Moving plate of a spring-applied brake: springs press it on a friction disc, and a magnet pulls it back by 0.15 mm.
- Datum: shaft axis and the magnet's pole face.
- Poles: rings of 12 to 24.5 and 35.5 to 42.5 mm radius.
- Springs: six, 8 across, at radius 18.5, 816 N together.
- Guides: 4 mm dowels at radius 39, at 15 and 195 degrees; they also take 12 N m.
- Obstacles at radius 39, each 7 across: screw heads at 90, 210 and 330 degrees, spacers at 30, 150 and 270.
- Friction lining: 59 to 70 across, on the far side.
- Shaft: 19.4 across.
- The thickness counts directly in the air gap, which may vary by ±0.04 in all.
- 4,000 a year.

The plate closes the magnet's circuit, so it is mild steel, S235, laser-cut to outline. At 85 mm across with a 24 mm bore it spans both pole rings.

Flux crosses from the inner to the outer pole through its thickness. At 5.8 mm the section at 24.5 mm radius is 2π x 24.5 x 5.8 = 893 mm², about four fifths of the inner pole's face once the spring pockets are taken off. Both faces are ground and the thickness is held to ±0.01 mm, a quarter of the gap's allowance.

Six round-bottomed notches, 7.6 mm wide and open to the rim, clear screw heads and spacers by 0.3 mm a side. The two dowel holes are reamed to 4.05 mm, so the plate slides but turns little. Each dowel carries 12 / (2 x 0.039) = 154 N.

CAD program (FreeCAD, mm):

```python
"""Brake armature. Its notches clear the spacers and the heads of the mounting screws."""

import FreeCAD as App
import Part
from FreeCAD import Vector
from math import cos, radians, sin

BRAKE_D = 85
BRAKE_BORE = 24
BRAKE_BOLT_R = 39
MOUNT_START = 90
DOWEL_D = 4
DOWEL_START = 15
DOWEL_PLAY = 0.05
ARMATURE_T = 5.8
NOTCH_W = 7.6


def polar(r, angle):
    return r * cos(radians(angle)), r * sin(radians(angle))


def circle_of(r, count, start=0):
    return [polar(r, start + 360 * k / count) for k in range(count)]


DOWELS = circle_of(BRAKE_BOLT_R, 2, DOWEL_START)


def notched_disc(d, notches, start, r, width, thickness):
    """A disc with round-bottomed notches in its rim, their centres at the radius r."""
    origin, axis = Vector(0, 0, 0), Vector(0, 0, 1)
    # The seam of the rim lies in the first notch
    disc = Part.makeCylinder(d / 2, thickness).rotated(origin, axis, start)

    a = Vector(r, width / 2, 0)
    b = Vector(r, -width / 2, 0)
    bottom = Part.Arc(a, Vector(r - width / 2, 0, 0), b).toShape()
    sides = Part.makePolygon([b, Vector(r + width, -width / 2, 0), Vector(r + width, width / 2, 0), a])
    notch = Part.Face(Part.Wire([bottom] + sides.Edges)).extrude(Vector(0, 0, thickness))

    return disc.cut([notch.rotated(origin, axis, start + 360 * k / notches) for k in range(notches)])


armature = notched_disc(BRAKE_D, 6, MOUNT_START, BRAKE_BOLT_R, NOTCH_W, ARMATURE_T)
for d, places in ((BRAKE_BORE, [(0, 0)]), (DOWEL_D + DOWEL_PLAY, DOWELS)):
    for x, y in places:
        armature = armature.cut(Part.makeCylinder(d / 2, ARMATURE_T, Vector(x, y, 0)))

result = armature
Part.show(result)
```
